Six of these stand between a small laboratory carousel and the bench.

- Each fits a 6 mm hole in a steel plate 2.5 mm thick. The hole's centre is 11.5 mm from the plate's edge.
- A plastic rim around the plate hangs 1 mm below the plate's underside and must clear the bench by at least 2 mm.
- The heads of three steel screws hang 2.9 mm below the plate's underside and must not touch the bench.
- Above the plate about 6 mm of height is free.
- Stand and load weigh 22 N; on a slope two feet may carry nearly all of it.
- It must not slide on a wet bench, mark it, or drop out when the stand is dragged or lifted.
- Fitting takes seconds, from below, with no adhesive to cure.
- Ethanol, bleach, 5 to 40 °C.
- 180,000 a year.

Grip on the bench and resistance to ethanol and bleach point to silicone, compression moulded. The pad is 20 mm across, which stays inside the plate's edge, and 3.5 mm high, which holds the plastic rim 2.5 mm clear of the bench and the screw heads 0.6 mm. The rim allows no pad thinner than 3 mm, and that would leave the screw heads only 0.1 mm.

To hold without glue, the foot has a 6 mm neck and a mushroom head of 7.4 mm. The neck is 2.3 mm long, 0.2 mm less than the plate is thick, so the foot sits under slight tension and does not rattle.

A soft head would buckle if pushed from the pad. A blind bore, 3.2 mm wide at the bottom, runs up into the head. A pin in it pushes from inside, stretches the head lengthwise and draws it through the hole. The head's tapered tip leads in, and its top ends 3.6 mm above the plate. The same softness lets the head strip out of the mould.

The model, in FreeCAD:

```python
"""Foot. A pad with a mushroom head; a pin in its bore stretches the head and pushes it through the plate."""

import FreeCAD as App
import Part
from FreeCAD import Vector

PLATE_T = 2.5
FOOT_D = 20
FOOT_H = 3.5
FOOT_STEM, FOOT_HEAD, FOOT_BORE, FOOT_GRIP = 6, 7.4, 3.2, 0.2  # the neck is that much shorter than the plate is thick

head_z = FOOT_H + PLATE_T - FOOT_GRIP
pad = Part.makeCylinder(FOOT_D / 2, FOOT_H)
pad = pad.makeFillet(1, [e for e in pad.Edges if e.CenterOfMass.z < 0.01])
stem = Part.makeCylinder(FOOT_STEM / 2, head_z - FOOT_H, Vector(0, 0, FOOT_H))
head = Part.makeCylinder(FOOT_HEAD / 2, 0.8, Vector(0, 0, head_z))
tip = Part.makeCone(FOOT_HEAD / 2, 2, 3, Vector(0, 0, head_z + 0.8))
bore = Part.makeCone(FOOT_BORE / 2, FOOT_BORE / 2 - 0.3, head_z + 1.5)
foot = pad.multiFuse([stem, head, tip]).removeSplitter().cut(bore)

result = foot
Part.show(result)
```
